- Datum: the motor's mounting face and shaft axis. This body carries rear bearing, encoder and connector.
- Front housing: face at 76, bore 36.6; joint sealed by an O-ring 35 x 1.
- Bearing 22 x 7, from 79 to 86, clamped by a plate with three M2.5 screws at radius 13.8, at 60, 180 and 300 degrees from the top. 58 N across, 70 N along.
- Encoder 36.9 across, seated at 93, ending at 106; two M2.5 screws, 15.2 either side.
- Cover: face at 108.8; four M2.5 screws pass through at ±15.3 both ways.
- Connector foot, 26 square, on top: axis at 93.5, seat 25.6 high, pilot 19.6 with a flat 9 ahead of its axis, M3 screws on a 20.5 square.
- Wires: a phase plug 3.6 wide at radius 14.4, from -15 to 24 degrees; two 0.8 mm thermistor leads come through the bearing wall at radius 14.7, -37 degrees; a 2 mm cable passes over the encoder; earth screw M2.5.
- Coolant splash; 20,000 a year.

Windows, bosses and a wire way at many depths call for a casting, so this is die-cast A380, with cores drawn from both ends and from the pad.

A 3 mm wall carries the bearing's hub. Its 22 mm bore has a lip of 19.6 in front, and the hub ends 0.15 short of the bearing's rear face, so the plate clamps the ring and not the hub. The encoder's 37 mm seat opens to the same end as this bore, so both are turned from there and run true.

The phase plug has a curved window through the wall. Above the encoder runs a channel 13 wide, up to 23 from the axis, under an outer ridge that leaves 2.3 mm of roof. The pad is 27.5 square, to carry the whole foot, and its cored bore has the pilot's flat, so the foot fits one way.

The spigot is 36.57, 4 long. Under its O-ring groove only about 0.9 mm of wall is left, its thinnest place.

The part in build123d (millimetres):

```python
"""Rear housing."""

import functools
import math
from build123d import *

BODY, CROWN_R, CORNER_R = 40, 62, 4  # across the crowned sides
SEAM_X, COVER_X, SEAM_EDGE = 76, 108.8, 0.2
DRAFT, CORE_DRAFT = 1, 1.5
TIE_AT = 15.3
TIE_HOLE = 2.8
LEAD_IN = 0.3
DRILL_POINT = 140
TAPS = {2.5: (0.45, 2.05), 3: (0.5, 2.5)}  # pitch and tap drill
TAP_PAST, DRILL_PAST = 3, 2  # pitches that the tap runs past the screw's tip, and the drill past the tap
REAR_BEARING = (8, 22, 7)  # 608
REAR_BEARING_X, NIP = 79, 0.15  # the bearing stands proud of its hub, so that the retainer clamps it
RETAINER_X = REAR_BEARING_X + REAR_BEARING[2]
HUB_END = RETAINER_X - NIP
HUB_FACE_D, HUB_STOCK, SPOT_D, SPOT_AT = 24.4, 0.3, 8, 13  # the hub is faced on the lathe and its bosses on the mill
RETAINER_AT = 13.8
RETAINER_ANGLES = (60, 180, 300)
HORN_ARC = (33, RETAINER_ANGLES[0])  # the retainer's horn, over the phase plug
PHASE_AT = 14.4
SPIGOT_D, SPIGOT_L, SPIGOT_BORE, SPIGOT_PLAY, SPIGOT_ROOM_R = 36.6, 4, 32.9, 0.03, 0.6
HOUSING_RING, HOUSING_RING_X, HOUSING_GROOVE_W = (35, 1), 73.6, 1.4
WALL_X, WALL_T, HUB_D, HUB_LIP_D, LOBE_D, WIRE_ROOM_D = 77.5, 3, 26, 19.6, 6, 35  # bearing wall
PHASE_PLUG_W = 3.6
PHASE_PLUG_ARC = (-15, 24)
PHASE_PLUG_PLAY = 0.2
PHASE_WINDOW_ARC = (PHASE_PLUG_ARC[0], PHASE_PLUG_ARC[1] + 2.5)  # with room for the plug's gate
SENSOR_WINDOW_AT, SENSOR_WINDOW_W, SENSOR_WINDOW_ARC = 14.7, 2.6, (-41, -33)
EARTH_AT, EARTH_ANGLE, EARTH_X = 14.3, 135, 87.3  # its boss stands above the retainer
SPOTS = [*((angle, HUB_END) for angle in (HORN_ARC[0], *RETAINER_ANGLES)), (EARTH_ANGLE, EARTH_X)]
ENCODER_X = 93
ENCODER_SEAT_D = 37
ENCODER_SCREW_AT = 15.2
ENCODER_LUG_T = 3
INNER_SCREW_L = 8  # M2.5
FOOT_SCREW_L = 10
SWIVEL_X, PAD, PAD_R, PAD_TOP, PAD_BLEND = 93.5, 27.5, 3, 25.6, 0.6
RIDGE_W, RIDGE_TOP, RIDGE_DRAFT = 19.2, 25.3, 7
CHANNEL_W, CHANNEL_TOP, CHANNEL_R = 13, 23, 2  # wire way over the encoder
FOOT_SEAT = 4.4
FOOT_SCREW_AT = 10.25
FOOT_PILOT_D = 19.6
FOOT_PILOT_FLAT = 9
FOOT_PILOT_PLAY = 0.1


def polar(radius, angle):
    return radius * math.cos(math.radians(angle)), radius * math.sin(math.radians(angle))


def slope(angle):
    return math.tan(math.radians(angle))


def square(half):
    return [(a * half, b * half) for a in (-1, 1) for b in (-1, 1)]


def from_top(radius, angle):
    """Y and Z of a point that lies an angle from the top, toward -Y."""
    return polar(radius, 90 + angle)


def across(x):
    return Plane.YZ.offset(x)


def outline(points, plane=Plane.XY):
    with BuildSketch(plane) as sketch:
        with BuildLine():
            Polyline(*points, close=True)
        make_face()
    return sketch.sketch.faces()[0]


def half_section(steps, axis="X"):
    """Half the section of a round shape, from (place along the axis, diameter)."""
    if axis == "X":
        return outline([(at, d / 2) for at, d in steps])
    return outline([(d / 2, at) for at, d in steps], Plane.XZ)


def curved_slot(radius, width, arc, plane=Plane.XY, zero=0):
    with BuildSketch(plane) as slot:
        SlotArc(Edge.make_circle(radius, start_angle=zero + arc[0], end_angle=zero + arc[1]), width)
    return slot.sketch


def tap_depth(d, entry):
    """How deep the tap goes for a screw that enters so far: its lead cuts no full thread."""
    return entry + TAP_PAST * TAPS[d][0]


def drill_depth(d, thread):
    """Depth of the tap drill's full diameter."""
    return thread + DRILL_PAST * TAPS[d][0]


ENCODER_THREAD = tap_depth(2.5, INNER_SCREW_L - ENCODER_LUG_T)
PAD_THREAD = tap_depth(3, FOOT_SCREW_L - FOOT_SEAT)


def tapped_hole(d, thread):
    """A blind tapped hole, from Z = 0 down."""
    drill, depth = TAPS[d][1], drill_depth(d, thread)
    point = depth + drill / 2 / slope(DRILL_POINT / 2)
    with BuildPart() as hole:
        revolve(half_section([(0, 0), (0, d), (-thread, d), (-thread, drill), (-depth, drill), (-point, 0)], "Z"), Axis.Z)
    return hole.part


def body_section(x, ridge=False):
    """Four crowned sides with blended corners; behind the pad, with the wire ridge on top."""
    centre = CROWN_R - BODY / 2
    corner = (math.sqrt(2 * CROWN_R**2 - centre**2) - centre) / 2
    corners = [(corner, -corner), (corner, corner), (-corner, corner), (-corner, -corner)]
    with BuildSketch(across(x)) as section:
        with BuildLine():
            for start, end in zip(corners, corners[1:] + corners[:1]):
                RadiusArc(start, end, -CROWN_R)
        make_face()
        fillet(section.vertices(), CORNER_R)
        if ridge:
            root = RIDGE_W / 2 + RIDGE_TOP * slope(RIDGE_DRAFT)
            Polygon((root, 0), (RIDGE_W / 2, RIDGE_TOP), (-RIDGE_W / 2, RIDGE_TOP), (-root, 0), align=None)
            fillet([v for v in section.vertices() if v.Y > 0 and abs(v.X) < root - 1], 0.5)
    return section.sketch


@functools.cache
def rear_housing_skin():
    ridge_from = SWIVEL_X + PAD / 4
    with BuildPart() as skin:
        extrude(body_section(SEAM_X), amount=COVER_X - SEAM_X)
        chamfer(skin.faces().sort_by(Axis.X)[0].edges(), SEAM_EDGE)
        with BuildSketch(Plane.XY.offset(PAD_TOP)):
            with Locations((SWIVEL_X, 0)):
                RectangleRounded(PAD, PAD, PAD_R)
        extrude(amount=PAD_TOP / 2, dir=(0, 0, -1), taper=-DRAFT)
        fillet(skin.edges(Select.NEW), PAD_BLEND)
        chamfer(skin.faces().sort_by(Axis.Z)[-1].edges(), LEAD_IN)
        extrude(body_section(ridge_from, ridge=True), amount=COVER_X - ridge_from)
    return skin.part


def wire_room(stock=0.0):
    """What the rear core leaves free: wire room, wire way and windows, round the hub and its bosses. Stock lies on the encoder's shoulder."""
    floor, shoulder, through = WALL_X + WALL_T, ENCODER_X + stock, across(WALL_X - SPIGOT_ROOM_R)
    lean = 2 * (ENCODER_X - floor) * slope(CORE_DRAFT)
    with BuildPart() as room:
        revolve(half_section([(floor, 0), (floor, WIRE_ROOM_D - lean), (shoulder, WIRE_ROOM_D), (shoulder, 0)]), Axis.X)
        fillet(room.faces().sort_by(Axis.X)[0].edges(), 1)
        with BuildSketch(across(HUB_END + HUB_STOCK)):
            Circle(HUB_D / 2)
            with PolarLocations(RETAINER_AT + 2, len(RETAINER_ANGLES), 90 + RETAINER_ANGLES[0]):
                SlotCenterToCenter(12, LOBE_D)
        extrude(amount=HUB_END - floor + 1, dir=(-1, 0, 0), taper=-CORE_DRAFT, mode=Mode.SUBTRACT)
        with BuildSketch(across(EARTH_X + HUB_STOCK)):
            with PolarLocations(EARTH_AT + 2, 1, 90 + EARTH_ANGLE):
                SlotCenterToCenter(4, LOBE_D)
        extrude(amount=EARTH_X - floor + 1, dir=(-1, 0, 0), taper=-CORE_DRAFT, mode=Mode.SUBTRACT)
        with BuildSketch(across(shoulder)):
            with Locations(*[(side * (ENCODER_SCREW_AT + 2), 0) for side in (-1, 1)]):
                SlotCenterToCenter(4, LOBE_D - 1)
        extrude(amount=shoulder - floor + 1, dir=(-1, 0, 0), taper=-CORE_DRAFT, mode=Mode.SUBTRACT)
        extrude(curved_slot(PHASE_AT, PHASE_PLUG_W + PHASE_PLUG_PLAY, PHASE_WINDOW_ARC, through, 90), amount=EARTH_X - WALL_X, taper=-DRAFT)
        extrude(curved_slot(SENSOR_WINDOW_AT, SENSOR_WINDOW_W, SENSOR_WINDOW_ARC, through, 90), amount=WALL_T + 2, taper=-DRAFT)
        with BuildSketch(across(COVER_X + stock)):
            with Locations((0, CHANNEL_TOP / 2)):
                RectangleRounded(CHANNEL_W, CHANNEL_TOP, CHANNEL_R)
        extrude(amount=COVER_X - ENCODER_X, dir=(-1, 0, 0), taper=DRAFT)
    return room.part


def spigot_room():
    front = SEAM_X - SPIGOT_L - 1
    with BuildPart() as room:
        revolve(half_section([(front, 0), (front, SPIGOT_BORE + 2 * (WALL_X - front) * slope(CORE_DRAFT)), (WALL_X, SPIGOT_BORE), (WALL_X, 0)]), Axis.X)
        fillet(room.faces().sort_by(Axis.X)[-1].edges(), SPIGOT_ROOM_R)
    return room.part


def foot_pilot_plan(grow=0.0, plane=Plane.XY):
    with BuildSketch(plane) as plan:
        Circle(FOOT_PILOT_D / 2 + grow)
        split(bisect_by=Plane.YZ.offset(-FOOT_PILOT_FLAT - grow))
    return plan.sketch


def pad_room():
    """The pad's cored bore, which takes the foot's pilot."""
    with BuildPart() as room:
        mouth = foot_pilot_plan(FOOT_PILOT_PLAY + slope(DRAFT), Plane((SWIVEL_X, 0, PAD_TOP + 1)))
        extrude(mouth, amount=PAD_TOP + 1 - BODY / 3, dir=(0, 0, -1), taper=DRAFT)
    return room.part


SPIGOT_STEPS = [(SEAM_X - SPIGOT_L, SPIGOT_D - SPIGOT_PLAY - 2 * LEAD_IN), (SEAM_X - SPIGOT_L + LEAD_IN, SPIGOT_D - SPIGOT_PLAY), (SEAM_X, SPIGOT_D - SPIGOT_PLAY)]
ENCODER_SEAT_STEPS = [(COVER_X, ENCODER_SEAT_D + LEAD_IN), (COVER_X - LEAD_IN, ENCODER_SEAT_D), (ENCODER_X, ENCODER_SEAT_D)]
HUB_FACE_STEPS = [(EARTH_X + 1, HUB_FACE_D), (HUB_END, HUB_FACE_D)]
REAR_BORE_STEPS = [
    (HUB_END, REAR_BEARING[1] + 2 * LEAD_IN), (HUB_END - LEAD_IN, REAR_BEARING[1]), (REAR_BEARING_X, REAR_BEARING[1]), (REAR_BEARING_X, HUB_LIP_D), (WALL_X, HUB_LIP_D),
]


def ring_groove(at, width, floor_d, axis="X"):
    return half_section([(at - width / 2, floor_d), (at + width / 2, floor_d), (at + width / 2, floor_d + 4), (at - width / 2, floor_d + 4)], axis)


with BuildPart() as housing:
    add(rear_housing_skin())
    revolve(half_section([(SEAM_X - SPIGOT_L, 0), *SPIGOT_STEPS, (SEAM_X, 0)]), Axis.X)
    revolve(ring_groove(HOUSING_RING_X, HOUSING_GROOVE_W, HOUSING_RING[0]), Axis.X, mode=Mode.SUBTRACT)
    add([spigot_room(), wire_room(), pad_room()], mode=Mode.SUBTRACT)
    revolve(half_section([(EARTH_X + 1, 0), *HUB_FACE_STEPS, *REAR_BORE_STEPS, (WALL_X, 0)]), Axis.X, mode=Mode.SUBTRACT)
    revolve(half_section([(COVER_X, 0), *ENCODER_SEAT_STEPS, (ENCODER_X, 0)]), Axis.X, mode=Mode.SUBTRACT)
    for angle, x in SPOTS:
        with BuildSketch(across(x)):
            with PolarLocations(SPOT_AT / 2, 1, 90 + angle):
                SlotCenterToCenter(SPOT_AT, SPOT_D)
        extrude(amount=1, mode=Mode.SUBTRACT)
    extrude(curved_slot(SPOT_AT, SPOT_D, HORN_ARC, across(HUB_END), 90), amount=1, mode=Mode.SUBTRACT)
    with Locations(across(COVER_X)):
        with Locations(*square(TIE_AT)):
            Hole(TIE_HOLE / 2, COVER_X - SEAM_X)
    with Locations(across(EARTH_X)):
        with Locations(*[from_top(RETAINER_AT, angle) for angle in RETAINER_ANGLES], from_top(EARTH_AT, EARTH_ANGLE)):
            Hole(2.5 / 2, EARTH_X - WALL_X)
    with Locations(across(ENCODER_X)):
        with Locations((-ENCODER_SCREW_AT, 0), (ENCODER_SCREW_AT, 0)):
            add(tapped_hole(2.5, ENCODER_THREAD), mode=Mode.SUBTRACT)
    with Locations((SWIVEL_X, 0, PAD_TOP)):
        with Locations(*square(FOOT_SCREW_AT)):
            add(tapped_hole(3, PAD_THREAD), mode=Mode.SUBTRACT)

result = housing.part
```
